In an indoor fused switch box, this part links the driven hub in one side wall to the pointer's hub in the other, swinging 40° about their axis from the door's direction (OFF) toward the line end (ON). The hubs' inner faces lie 123.5 mm to each side of the middle, with two M5 screws each at 16.5 mm radius, on lines at 70° (driven) and 23° (pointer, plus a central M6) from the load end's direction toward the door; a 45 x 54 mm wave spring presses 80 N on the driven side, and a pin with a 6 mm tail at 33 mm and 70° works an interlock lever whose middle lies 16 mm further in than the hub's inner face, with up to 1,600 N if that jams at OFF (160 N x 130 mm x 106/41.9 / 33 mm). At OFF the fuses must lift out from 4 mm on the load side of the axis, the switch's cover lies 48.5 mm and the door 110.5 mm from the axis, and 2,000 are made yearly.

The two hubs face each other across the switch, so the link has to go over it: a U of 3 mm S355, laser cut with two bends.

The bridge's place follows from two limits. At OFF it must leave the fuses' way free, so it is set off toward the line end, from 32 mm on that side of the axis to 2 mm on the other. That leaves 2 mm to the fuses. At ON it leans 40°, and its lowest corner comes down to 50.3 mm from the axis, 1.8 mm above the switch's cover. A bridge 3 mm nearer the axis would hit it. Its outer face, at 95.5 mm, stays well under the door.

The flanks are 56 mm wide at the hubs, enough to seat the 54 mm wave spring. The lever's pin stands at 70° at OFF and 110° at ON, so the lever swings equally to both sides. A jam there acts 14.5 mm from the middle of the flank's thickness and bends it with 1,600 N x 14.5 mm = 23 N m, which is why I use S355 rather than mild steel.

The part in CadQuery (millimetres):

```python
"""Bail."""

from math import cos, radians, sin
import cadquery as cq


def polar(r, angle, centre=(0, 0)):
    return centre[0] + r * cos(radians(angle)), centre[1] + r * sin(radians(angle))


LEVER_T = 3
CLEAR6 = 6.6
SIDES = (-1, 1)
SIDE_Z = 127
HUB_SCREW_R = 16.5
HUB_SCREW_ANGLE = {-1: 23, 1: 70}
BAIL_Z = 120.5
BAIL_R = 94
SWING = 20  # half the bail's travel
PIN_TAIL = 6
BAIL_PIN = polar(33, 90 - SWING)


def hub_screws(side):
    return [polar(s * HUB_SCREW_R, HUB_SCREW_ANGLE[side]) for s in SIDES]


def block(y, z, r):
    """A block from the bail's open end to y, z to either side, its far corners rounded."""
    return (
        cq.Workplane("XY", origin=(-32, -28, 0))
        .box(60, y + 28, 2 * z, centered=(False, False, True))
        .edges("|X and >Y")
        .fillet(r)
    )


bail = block(BAIL_R + LEVER_T / 2, BAIL_Z + LEVER_T, 3 + LEVER_T).cut(
    block(BAIL_R - LEVER_T / 2, BAIL_Z, 3)
)

# clear of the fuses' way out
outline = (
    cq.Workplane("XY")
    .polyline([(-28, -28), (28, -28), (28, 35), (2, 70), (2, BAIL_R + 5), (-32, BAIL_R + 5), (-32, 70), (-28, 35)])
    .close()
    .extrude(SIDE_Z, both=True)
    .edges("|Z and <Y")
    .fillet(20)
    .edges(cq.selectors.BoxSelector((-40, 30, -1), (40, 75, 1)))
    .fillet(10)
)
bail = bail.intersect(outline)

bail = bail.cut(cq.Workplane("XY").pushPoints(hub_screws(1)).circle(5.2 / 2).extrude(SIDE_Z))
bail = bail.cut(cq.Workplane("XY").pushPoints([BAIL_PIN]).circle((PIN_TAIL + 0.1) / 2).extrude(SIDE_Z))
bail = bail.cut(cq.Workplane("XY").pushPoints(hub_screws(-1)).circle(5.2 / 2).extrude(-SIDE_Z))
bail = bail.cut(cq.Workplane("XY").circle(CLEAR6 / 2).extrude(-SIDE_Z))

result = bail
```
